On a 600 kg warehouse carrier, a drive wheel and a caster share an arm that rocks 3° either way. We need the shaft it rocks on.

Measure along the axis from the outer face of the outer rib. Two steel ribs hold the shaft, at 0 to 9.5 mm and 89.5 to 99.1 mm, in reamed 25 mm holes. The arm runs on two flanged bushes of PTFE on bronze, 25 mm bore, at 10.0 to 21.5 mm and 77.5 to 89.0 mm. Together they carry up to 5 kN.

A 4.76 mm plate, countersunk for an M5 x 12 screw, will lie on the outer rib's face and hold the shaft by its end. Service staff must be able to draw the shaft out on that side. Dry indoor floor, some dust. 400 a year.

The bushes and ribs ask for a 25 mm shaft, and strength doesn't argue. Half the load, 2.5 kN, acts 11 mm from the middle of a rib: 27.5 N m, or 18 MPa in a 25 mm bar. What matters is the surface under the bushes, which rock over the same few degrees all their lives. So it is 42CrMo4 bar, hardened, tempered and ground.

I grind it to 24.94 mm. The 0.06 mm of play lets it slide through both ribs by hand and come out again.

Its length is 99.06 mm, flush with both ribs, so that the outer plate lies flat on shaft and rib. Each end has an M5 thread 14 mm deep. The M5 x 12 screw uses 7.2 mm of it behind the plate. With both ends alike the shaft can't go in the wrong way round, and a longer screw in the outer end will pull it out. The threads are cut before hardening. Chamfers of 0.5 mm lead it into the bushes.

CAD program (FreeCAD, mm):

```python
"""Rocker shaft."""

from math import radians, tan
import FreeCAD as App
import Part
from FreeCAD import Vector

T10 = 9.53
PITCH = {3: 0.5, 4: 0.7, 5: 0.8, 6: 1, 8: 1.25, 10: 1.5}
CORE = {3: 2.5, 4: 3.3, 5: 4.2, 6: 5, 8: 6.8, 10: 8.5}
LEAD_IN = 0.5
CAP_THREAD = (5, 14)
ROCKER_HUB_L = 76
ROCKER_PLAY = 0.5
SHAFT_D = 25
SHAFT_PLAY = 0.06
SLEEVE_FLANGE = 1.5
ROCKER_GAP = ROCKER_HUB_L + 2 * (SLEEVE_FLANGE + ROCKER_PLAY)
ROCKER_SHAFT_L = ROCKER_GAP + 2 * T10
DOWN = App.Placement(Vector(0, 0, 0), App.Rotation(Vector(1, 0, 0), 180))


def top(z):
    return App.Placement(Vector(0, 0, z), App.Rotation())


def drill_depth(m, depth):
    return depth + 3 * PITCH[m]


def blind_threads(part, places, m, depth):
    """Threads of this depth, with the tap drill's hole and point beyond them."""
    core, floor = CORE[m] / 2, drill_depth(m, depth)
    point = core / tan(radians(59))
    thread = Part.makeCylinder(m / 2, depth, Vector(0, 0, -depth))
    drill = Part.makeCylinder(core, floor, Vector(0, 0, -floor))
    tip = Part.makeCone(0, core, point, Vector(0, 0, -floor - point))
    tool = thread.multiFuse([drill, tip]).removeSplitter()
    for place in places:
        part = part.cut(tool.transformed(place.toMatrix()))
    return part


def end_edges(part, d):
    """The circles of this diameter at both ends of a turned piece."""
    box = part.BoundBox
    return [
        e for e in part.Edges
        if isinstance(e.Curve, Part.Circle)
        and abs(e.Curve.Radius - d / 2) < 0.01
        and min(abs(e.Curve.Center.z - box.ZMin), abs(e.Curve.Center.z - box.ZMax)) < 0.01
    ]


def tapped_bar(d, length, m, depth):
    """A round bar with a lead-in and a thread at each end."""
    bar = Part.makeCylinder(d / 2, length)
    bar = bar.makeChamfer(LEAD_IN, end_edges(bar, d))
    return blind_threads(bar, [top(length), DOWN], m, depth)


result = tapped_bar(SHAFT_D - SHAFT_PLAY, ROCKER_SHAFT_L, *CAP_THREAD)
Part.show(result)
```
